- Carries the coil round the end of a stator tooth and insulates it; one on each end of twelve teeth, 36,000 a year.
- Datum: the stack's end face on the motor's axis, tooth along X, z away from the stack, mm.
- Tooth: 7 wide, x = 28.5 to 38.5, with a 2 mm hole at x = 39. The rotor's space ends at radius 27.
- Slot films, 0.25 thick, stand 2 out along the tooth's flanks.
- Coil: 82 turns of 0.6 wire, up to 5.3 thick at its outer end. The next tooth is 30° away, and the needle needs a 2.4 lane between them.
- At one stack end, two pressed, knurled 1 mm pins at radius 40, ±6°, take the coil's ends, wrapped round them, and carry a circuit board.
- Room: z up to 10, radius up to 41.5.
- 130 °C, then potted in epoxy.

Wire pulled over a steel corner would cut through its enamel, so the coil runs over a saddle 3 mm high with 1 mm radii. Flanges at both ends keep the turns on the tooth. The coil's outer end rises to 3 + 5.3 = 8.3 mm, so the flanges are 9 mm high. The inner one narrows to leave the needle its lane.

Glass-filled PPS stays stiff at 130 °C and flows into walls of 1.25 and 1.5 mm. The mould parts at the face that lies on the stack, and the flanges taper by 0.75° to release.

Behind the outer flange stand two bosses, 2.8 mm across and 5 mm high, with 0.92 mm holes that grip the pins. Above each boss the flange has a gap, 4.2 mm wide, for wrapping the wire. A 1.8 mm peg locates the cap until the coil holds it. Both stack ends use the same cap, and one end's bosses stay empty.

The model, in CadQuery:

```python
"""Tooth cap. Origin: on the motor's axis, in the stack's end face; the tooth lies along X."""

import math
import cadquery as cq

TEETH = 12
TOOTH_PITCH = 360 / TEETH
TOOTH_W = 7
SHOE_X = 28.5
YOKE_X = 38.5
PEG_X = 39
PEG_D = 1.8
PEG_L = 2.5
LINER_OUT = 2
COIL_LANE = 2.4
SADDLE_R = 1
SADDLE_H = LINER_OUT + SADDLE_R
CAP_H, CAP_DRAFT, CAP_R = 9, 0.75, 0.35
INNER_T, OUTER_T, OUTER_W = 1.25, 1.5, 18
POST_D = 1
POST_IN = 2.5
POST_GRIP = 0.08
BOSS_W, BOSS_H, WRAP_W = 2.8, 5, 4.2  # a pin's boss on the cap, and the gap in the flange above it
POST_R = 40
POST_ANGLE = 6


def polar(r, angle):
    return r * math.cos(math.radians(angle)), r * math.sin(math.radians(angle))


def slot_edge(x, gap):
    """How far from its tooth's middle, at x, a line lies that keeps half the gap from the middle of the slot."""
    half = math.radians(TOOTH_PITCH / 2)
    return x * math.tan(half) - gap / 2 / math.cos(half)


POST_SPOTS = [polar(POST_R, side * POST_ANGLE) for side in (-1, 1)]  # on a tooth that lies along X


def cap_flanges():
    """They keep the wire on the tooth, and are as wide as the winding needle's lane allows."""
    return (
        cq.Workplane("XY")
        .polyline([(x, side * slot_edge(x, COIL_LANE)) for x, side in ((SHOE_X, -1), (SHOE_X, 1), (SHOE_X - INNER_T, 1), (SHOE_X - INNER_T, -1))])
        .close()
        .moveTo(YOKE_X + OUTER_T / 2, 0)
        .rect(OUTER_T, OUTER_W)
        .extrude(CAP_H, taper=CAP_DRAFT)
    )


def cap_bosses():
    """For the terminal pins, behind the outer flange."""
    behind = cq.Workplane("XY", origin=(YOKE_X + OUTER_T / 2, 0, 0)).box(OUTER_W, OUTER_W, CAP_H, centered=(False, True, False))
    return cq.Workplane("XY").pushPoints(POST_SPOTS).circle(BOSS_W / 2).extrude(CAP_H, taper=CAP_DRAFT).intersect(behind)


def boss_root(e):
    """Whether an edge is one where a boss meets the flange's back."""
    return abs(e.Center().x - YOKE_X - OUTER_T) < 0.2 and 0.5 < abs(abs(e.Center().y) - POST_SPOTS[1][1]) < BOSS_W


cap = (
    cq.Workplane("YZ", origin=(SHOE_X - INNER_T / 2, 0, 0))
    .center(0, SADDLE_H / 2)
    .rect(TOOTH_W, SADDLE_H)
    .extrude(YOKE_X - SHOE_X + INNER_T)
    .edges("|X and >Z")
    .fillet(SADDLE_R)
    .union(cap_flanges())
)
cap = cap.edges().filter(lambda e: 0.01 < e.Center().z < SADDLE_H + 0.01 and e.BoundingBox().xlen < 0.1).fillet(CAP_R)
cap = cap.union(cap_bosses())
cap = cap.edges().filter(lambda e: e.Length() > CAP_H - 1 and boss_root(e)).fillet(CAP_R)

# room to wrap the wire
gap_h = CAP_H - BOSS_H
gap_foot = WRAP_W / 2 - gap_h * math.tan(math.radians(CAP_DRAFT))
gap = (
    cq.Workplane("YZ", origin=(YOKE_X, 0, CAP_H))
    .polyline([(-WRAP_W / 2, 0), (-gap_foot, -gap_h), (gap_foot, -gap_h), (WRAP_W / 2, 0)])
    .close()
    .extrude(WRAP_W)
    .edges("|X and <Z")
    .fillet(CAP_R)
)
for _, y in POST_SPOTS:
    cap = cap.cut(gap.translate((0, y, 0)))

pin_holes = cq.Workplane("XY", origin=(0, 0, BOSS_H)).pushPoints(POST_SPOTS).circle((POST_D - POST_GRIP) / 2).extrude(-POST_IN)
peg = cq.Workplane("XY", origin=(PEG_X, 0, 0)).circle(PEG_D / 2).extrude(-PEG_L)
cap = cap.cut(pin_holes).union(peg).faces("<Z").edges().chamfer(0.3)

result = cap
```
